We need the second half of a slide's piston. The first half carries the seal; this one guides the piston in its 16 mm bore and carries the cushion for the far end of the stroke.

Its inner face rests on the first half's hub, 7.85 mm across and chamfered 0.3 mm at its end to a face of 7.25 mm, which has a central pilot 4.8 mm wide and 1.5 mm deep. An M3 socket screw, its head 5.5 mm across and 3 mm high, passes through both halves into the rod. The head must not strike the cylinder's end. The guide is PTFE strip, 2.5 mm wide and 1.5 mm thick, 15.92 mm across when fitted. The cushion is a rubber ring, 12 mm outside, 6 mm inside and 1.5 mm thick, and should stand 1 mm proud.

At the end of the stroke the cushion presses this half toward the other with up to 145 N. Speed is 300 mm/s. 1,200 a year.

Only the PTFE strip may touch the bore, so the body is 15.2 mm across and stays 0.4 mm clear all round. It is turned from 6061-T6 and anodised.

The strip lies in a groove 2.65 mm wide with a 12.9 mm root, which backs it at its fitted size. This half needs no seal, since air may pass through the gap in the strip.

A spigot of 4.76 mm, 1.2 mm long, enters the 4.8 mm pilot and centres the halves. It is shorter than the pilot is deep, so the faces meet first. They carry the 145 N at about 6 MPa, on top of the screw's clamping.

The screw's head sinks into a counterbore 6 mm wide and 3.4 mm deep, which puts its top 0.4 mm below the outer face, within the cushion's hole. The cushion sits in a recess 12.2 mm wide and 0.5 mm deep. The disc is 5 mm thick in all.

The model, in FreeCAD:

```python
"""Piston back. Carries the slide's second cushion and its guide band; only the band touches the bore."""

import FreeCAD as App
import Part
from FreeCAD import Vector

LEAD = 0.3  # lead-in chamfer
RUNNING_FIT = 0.04
M3_CLOSE = 3.2
PISTON_T = 5
SEAL_Z = 1.2
SEAL_W = 2.65
BACK_D, BACK_CBORE_D, BACK_CBORE_DEPTH = 15.2, 6, 3.4
BACK_PILOT_D = 4.8
BACK_PILOT_L = 1.2
BAND_ROOT = 12.9
RECESS_D = 12.2
RECESS_DEPTH = 0.5


def turned(section):
    """A solid of revolution about z through (diameter, z)."""
    points = [Vector(d / 2, 0, z) for d, z in section]
    face = Part.Face(Part.makePolygon(points + points[:1]))
    return face.revolve(Vector(0, 0, 0), Vector(0, 0, 1), 360)


def piston_outside(d, root):
    """Cushion recess and groove of either piston half, from its outer face."""
    return [(RECESS_D, RECESS_DEPTH), (RECESS_D, 0), (d - 2 * LEAD, 0), (d, LEAD),
            (d, SEAL_Z), (root, SEAL_Z), (root, SEAL_Z + SEAL_W), (d, SEAL_Z + SEAL_W),
            (d, PISTON_T - LEAD), (d - 2 * LEAD, PISTON_T)]


d, end = BACK_PILOT_D - RUNNING_FIT, PISTON_T + BACK_PILOT_L
spigot = [(d, PISTON_T), (d, end - LEAD), (d - 2 * LEAD, end), (M3_CLOSE, end)]

result = turned(piston_outside(BACK_D, BAND_ROOT) + spigot + [(M3_CLOSE, BACK_CBORE_DEPTH), (BACK_CBORE_D, BACK_CBORE_DEPTH), (BACK_CBORE_D, RECESS_DEPTH)])
Part.show(result)
```
